If the trailing cable on a forklift's mast goes slack, it must not climb out of its pulley. The pulley is 139 mm in diameter; the cable is 10 mm thick and lies in a groove whose root measures 117 mm. Two steel cheeks stand beside the pulley, with inner faces 39 mm apart and outer faces 70.8 mm apart. They end in flat tops 72 mm above the pulley's axis. Design the piece that closes the gap over the pulley and ties the cheeks together; 60 a year.

The cheeks' tops already lie at a useful height. A flat plate on them passes 2.5 mm over the pulley's rim and 3.5 mm over the cable. A 10 mm cable can't get through either gap, so no shaped guard is needed.

The plate is 32 mm long fore and aft. Even at its edges, 16 mm from the crown, the gap over the cable is only about 5 mm.

Across the pulley it measures 60.8 mm. That rests it on both cheeks and leaves a 5 mm step at each outer face, where the fillet weld lies. Welded there, it also holds the cheeks' tops at their distance.

It carries almost nothing, so 4.76 mm S235 is ample. It is a plain rectangle cut from plate.

CAD program (CadQuery, mm):

```python
"""Pulley cap."""

import cadquery as cq

T5 = 4.76
T16 = 15.88
PULLEY_CAP_W = 32
PULLEY_W = 38

PULLEY_GRIP = PULLEY_W + 1 + 2 * T16

result = cq.Workplane("XY").rect(PULLEY_CAP_W, PULLEY_GRIP - 2 * 5).extrude(T5)
```
